A power converter inside a sealed housing sheds about 60 W. It has to be mounted on the housing's end cap, which is cooled by the sea.

Datum: the cap's axis, on its flat inner face; y up.

- Converter: 117 × 61 mm, 12.7 mm thick, centred at y = −6 mm, with clearance holes for M3 on a 106.7 × 50.8 mm pattern.
- The cap is only 5 mm thick inside a 75 mm radius and must not be drilled there. It has M3 threads at (±78, ±14).
- The housing's bore is 174 mm.
- Nuts of cable fittings reach down to y = 31; a tray's foot begins at y = −48. The battery's end stands 20 mm from the cap's inner face, behind the converter.
- Dry air inside; M3 × 16 button-head screws, with heads 1.65 mm high, are stocked for the converter.
- Ten a year.

The converter's screw holes lie 57 to 62 mm from the axis, over the thin part of the cap. A plate in between has to carry its threads and reach out to the cap's thick rim.

I cut it by laser from 4 mm 6061-T6. The middle matches the converter, 117 × 61 mm. From there two ears taper to 38 mm high and span 166 mm, which puts the cap's threads under them. Their corners stay inside the bore's radius of 87 mm.

Heat crosses easily: 60 W through 4 mm over the converter's 7,100 mm² costs about 0.2 K. The joints matter more: 0.1 mm of air over the same area would cost about 30 K, and screws in the ears alone don't press the middle shut. So the plate is flat and tumbled free of burrs, is left bare in the dry housing, and goes in with thermal paste on both faces. At 1 W/m K, 0.1 mm of paste costs under 1 K.

Four M3 threads go right through. A 16 mm screw enters 3.3 mm past the converter, so it does not touch the cap. Plate, converter and screw heads stand 18.35 mm high, which leaves 1.65 mm to the battery. Four 3.4 mm holes in the ears take the mounting screws.

CAD program (build123d, mm):

```python
"""Heat plate."""

from types import SimpleNamespace as Sizes
from build123d import *

PITCH = {3: 0.5, 4: 0.7, 5: 0.8, 6: 1, 12: 1.5, 20: 1.5}
CLEAR = {3: 3.4, 4: 4.5, 5: 5.5, 6: 6.6}
CONVERTER = Sizes(w=117, h=61, t=12.7, holes=(106.7, 50.8), y=-6)  # a full brick
HEAT_PLATE = Sizes(w=166, ear=38, t=4, screws=(156, 28))  # it carries the converter, and leads its 60 W into the rear cap
UP = (Align.CENTER, Align.CENTER, Align.MIN)


def corners(w, h, y=0):
    return [(a * w / 2, y + b * h / 2) for a in (-1, 1) for b in (-1, 1)]


def plain(at, along, d, depth, reamed=False, through=True):
    return {"at": tuple(at), "along": tuple(along), "d": d, "depth": depth, "reamed": reamed, "through": through}


def tapped(at, along, m, depth, through=False):
    return {"at": tuple(at), "along": tuple(along), "d": m, "depth": depth, "tap": m, "through": through}


def drill(holes):
    """Sinks the holes into the part that is being built; a blind thread has three pitches of drilled hole under it."""
    for hole in holes:
        with Locations(Plane(hole["at"], z_dir=hole["along"])):
            Cylinder(hole["d"] / 2, hole["depth"], align=UP, mode=Mode.SUBTRACT)
            if hole.get("tap") and not hole["through"]:
                pitch = PITCH[hole["tap"]]
                Cylinder((hole["d"] - pitch) / 2, hole["depth"] + 3 * pitch, align=UP, mode=Mode.SUBTRACT)


def both_sides(half):
    """An outline that is symmetric about x = 0, from its right half."""
    return [*half, *[(-x, y) for x, y in reversed(half) if x]]


HEAT_PLATE_SCREWS = corners(*HEAT_PLATE.screws)
CONVERTER_SCREWS = corners(*CONVERTER.holes, CONVERTER.y)
HEAT_PLATE_HOLES = [*[tapped((x, y, HEAT_PLATE.t), (0, 0, -1), 3, HEAT_PLATE.t, through=True) for x, y in CONVERTER_SCREWS],
                    *[plain((x, y, HEAT_PLATE.t), (0, 0, -1), CLEAR[3], HEAT_PLATE.t) for x, y in HEAT_PLATE_SCREWS]]


def heat_plate_blank():
    """Its ears reach the cap's thick rim, so that no screw pierces the dish."""
    c, p = CONVERTER, HEAT_PLATE
    with BuildSketch() as blank:
        Polygon(*both_sides([(c.w / 2, c.y - c.h / 2), (p.w / 2, -p.ear / 2), (p.w / 2, p.ear / 2), (c.w / 2, c.y + c.h / 2)]), align=None)
        fillet(blank.vertices(), 4)
    return blank.face()


with BuildPart() as plate:
    extrude(heat_plate_blank(), HEAT_PLATE.t, dir=(0, 0, 1))
    drill(HEAT_PLATE_HOLES)

result = plate.part
```
